- Protects a motor's sensor board, and the harness that reaches it, on the back of a gimbal arm.
- Datum: the motor's axis on the arm's flat back; "up" runs along the arm.
- The arm is 23 mm wide, ends in a half circle about the axis, and stays flat up to 29 mm.
- Board on its insulator: 20.2 mm across; screw heads reach 3.6 mm off the arm.
- The harness, 2.8 mm wide, comes through the arm 25 mm up on the midline, from a 4 mm hole.
- Fixing: two M2 threads in the 3 mm arm, 25 mm up and 7.6 mm either side.
- As the arm swings, an aircraft's plate passes 10 mm behind it; screw heads count.
- Dust and grass; no load but handling.
- 300 a year; moulds are out of the question.

Space behind the arm is short, so the cover stays low. It is 5.5 mm high, and with 2 mm screw heads it takes 7.5 of the 10 mm. A 1.2 mm roof leaves 4.3 mm inside, 0.7 mm above the board's screws.

At this volume a mould would not pay, so it is milled from aluminium 6061-T6 and anodised black.

Its outline repeats the arm: 23 mm wide, round about the axis, and cut square at 28.5 mm, just inside the flat. A round pocket of 20.6 mm clears the board. From it a channel 8 mm wide runs up over the harness hole and stops 1.2 mm short of the end, so the cover is closed all round.

The metal left beside the channel forms two solid pads for the M2 screws. Both screws sit at one end, which keeps them off the board; the round end simply rests on the arm. A 0.4 mm chamfer along the foot leaves a neat seam.

The model, in build123d:

```python
"""Roll cover. The origin is the brief's datum; x runs up the arm, and z away from its flat back."""

from build123d import *

CLEAR = {2: 2.2, 2.5: 2.7, 3: 3.2}
DRIVE_D = 23
LOW_LID_H = 5.5
LID_WALL = 1.2
LID_SCREW_Y = 7.6
LID_CHANNEL = 8
LID_SEAM = 0.4
ROLL_LID_L = 28.5


def stadium(radius, length):
    """Round about the origin, and cut square at x = length."""
    with BuildSketch() as sketch:
        Circle(radius)
        Rectangle(length, 2 * radius, align=(Align.MIN, Align.CENTER))
    return sketch.sketch


def lid_screws(length):
    return [(length - 3.5, s * LID_SCREW_Y) for s in (1, -1)]


length = ROLL_LID_L
high = LOW_LID_H
open_end = False

hub, channel_end = DRIVE_D / 2, length + LID_CHANNEL / 2 if open_end else length - LID_WALL
with BuildPart() as cover:
    with BuildSketch():
        add(stadium(hub, length))
        fillet(vertices().group_by(Axis.X)[-1], 1)
    extrude(amount=high)
    chamfer(cover.edges().group_by(Axis.Z)[0], LID_SEAM)
    with BuildSketch():
        Circle(hub - LID_WALL)
        with Locations((channel_end, 0)):
            RectangleRounded(length, LID_CHANNEL, 2.5, align=(Align.MAX, Align.CENTER))
    extrude(amount=high - LID_WALL, mode=Mode.SUBTRACT)
    with Locations(*lid_screws(length)):
        Hole(CLEAR[2] / 2)

result = cover.part
```
